This link carries the load of an overhead lift arm. Datum: the nose pivot; x runs back toward the mast.

- Pivots at x = 0 and 1,219.2 mm, each in a steel sleeve 35 mm across and 101.6 mm long. An M8 set screw in each sleeve is driven from below.
- Two lugs for the hoist chain stand on top, 22 to 34 mm either side of the middle. Their feet are 27.1 mm above the pivot line; their pin is at x = 237 mm, 76 mm up.
- On the far side, an M23 socket with an M20 thread at x = 114 mm and an M12 gland at x = 354 mm, with leads running inside from the mast.

It swings from −35 to +31 degrees, overrun included. The nose post's inner wall is 31.5 mm ahead of its pivot, the mast's 44 mm behind its own; both windows are 86 mm wide. The nose hangs on with 2.45 kN and the chain pulls up to 3.7 kN. 60 a year, painted, for indoor use.

A closed section takes the bending and hides the leads, so I use square S355 tube, 76.2 mm with a 4.76 mm wall, sawn to 1,263 mm. It passes the 86 mm windows with 4.9 mm a side. Worst bending is at the chain pin: 2.45 kN x 0.237 m = 0.58 kN m, about 20 MPa.

The lugs' feet fix the tube's top, so its centre lies 11 mm below the pivots.

Its ends settle whether it can swing. Each reaches 22 mm past its pivot, then is cut back at 35 degrees above and below. Left square, the lower corner would reach 42 mm ahead at +28 degrees, into the post's wall at 31.5 mm. At the mast it would reach 45 mm at −32 degrees, against 44 mm.

Holes of 35.2 mm take the sleeves, which are welded in. These holes and the ends are milled together, so the pivot distance is true. A 16 mm notch under each pivot lets a key in.

The model, in CadQuery:

```python
"""Lower link. From the nose pivot back to the mast's."""

import math
import cadquery as cq

X_MAST = -95.25
LINK = 1219.2
X_NOSE = X_MAST - LINK
LINK_TUBE = (76.2, 76.2, 4.76, 9.5)
SLEEVE = 35
LINK_END, LINK_POINT, LINK_RAKE, LINK_DROP = 22, 19, 35, 11  # ends are cut back to swing inside mast and post
KEY_NOTCH = 16
X_HANDLE_SOCKET, X_CELL_GLAND = -1200, -960  # on the far side


def bar(width, height, corner):
    return (
        cq.Workplane("YZ", origin=(-LINK_END, 0, -LINK_DROP))
        .rect(width, height)
        .extrude(LINK + 2 * LINK_END)
        .edges("|X")
        .fillet(corner)
    )


def tube(width, height, wall, corner):
    return bar(width, height, corner).cut(bar(width - 2 * wall, height - 2 * wall, corner - wall))


def link_end_cut(x, way):
    """What is taken off a link's end beyond the pivot at x, so that it swings inside its post."""
    tall = LINK_TUBE[1]
    back = LINK_END - (tall - LINK_POINT) * math.tan(math.radians(LINK_RAKE))
    corners = [(back, tall), (LINK_END, LINK_POINT), (LINK_END, -LINK_POINT), (back, -tall), (LINK_END + 50, -tall), (LINK_END + 50, tall)]
    return (
        cq.Workplane("XZ")
        .polyline([(x + way * u, v) for u, v in corners])
        .close()
        .extrude(LINK_TUBE[0], both=True)
    )


half = LINK_TUBE[0] / 2
pivots = [(0, 0), (LINK, 0)]

sleeve_holes = cq.Workplane("XZ").pushPoints(pivots).circle((SLEEVE + 0.2) / 2).extrude(half, both=True)
key_notches = (
    cq.Workplane("XY", origin=(0, 0, -half - LINK_DROP))
    .pushPoints(pivots)
    .circle(KEY_NOTCH / 2)
    .extrude(half / 2)
)
far_side = cq.Workplane("XZ", origin=(0, half, -LINK_DROP))
handle_socket = far_side.center(X_HANDLE_SOCKET - X_NOSE, 0).circle(20 / 2).extrude(half)
cell_gland = cq.Workplane("XZ", origin=(X_CELL_GLAND - X_NOSE, half, -LINK_DROP)).circle(12 / 2).extrude(half)

link = (
    tube(*LINK_TUBE)
    .cut(link_end_cut(0, -1))
    .cut(link_end_cut(LINK, 1))
    .cut(sleeve_holes)
    .cut(key_notches)
    .cut(handle_socket)
    .cut(cell_gland)
)

result = link
```
